Three round openings per robot remain in the arm castings after the foundry has drawn its cores. They need lids that keep dust and stray hands out and can be removed to look inside.

Each opening is Ø80, in the middle of a flat cast pad whose usable face is Ø122. There is about 12 mm of iron, or rather more of aluminium, behind the pad, free to tap.  Nothing presses on the lids, but the arm accelerates hard all day, so they must not rattle loose. The halls are dusty and sometimes damp, and the lids are seen from outside. Robots built per year: 600, so 1,800 lids.

With no load to carry, a flat disc is enough. I cut it by laser from 3 mm mild steel: there is nothing to bend, and at 1,800 a year no press tool to pay for.

At Ø120 it stays within the pad and overlaps the opening by 20 mm all round. Four Ø6.6 holes for M6 screws lie on Ø102, near the middle of that overlap, so the threads keep clear of the opening's edge and the heads stay inside the rim. Four screws hold such a small disc down against shaking; with so short a grip they need thread lock.

The discs are tumbled to take off the cut edge, then painted against damp. Without a gasket the disc keeps out dust and fingers but is no proven water seal. That has to be tried.

The model, in build123d:

```python
"""Hatch cover."""

import math
from build123d import *

def polar(radius, angle, centre=(0, 0)):
    return centre[0] + radius * math.cos(math.radians(angle)), centre[1] + radius * math.sin(math.radians(angle))


def ring(d, count, first=0):
    return [polar(d / 2, first + 360 * k / count) for k in range(count)]


CLEAR = {3: 3.4, 4: 4.5, 5: 5.5, 6: 6.6, 8: 9, 10: 11, 12: 13.5, 16: 17.5, 20: 22}
HATCH_COVER = 120
HATCH_THICK = 3
HATCH_SCREWS = ring(102, 4, 45)

with BuildPart() as cover:
    with BuildSketch():
        Circle(HATCH_COVER / 2)
        with Locations(*HATCH_SCREWS):
            Circle(CLEAR[6] / 2, mode=Mode.SUBTRACT)
    extrude(amount=HATCH_THICK)

result = cover.part
```
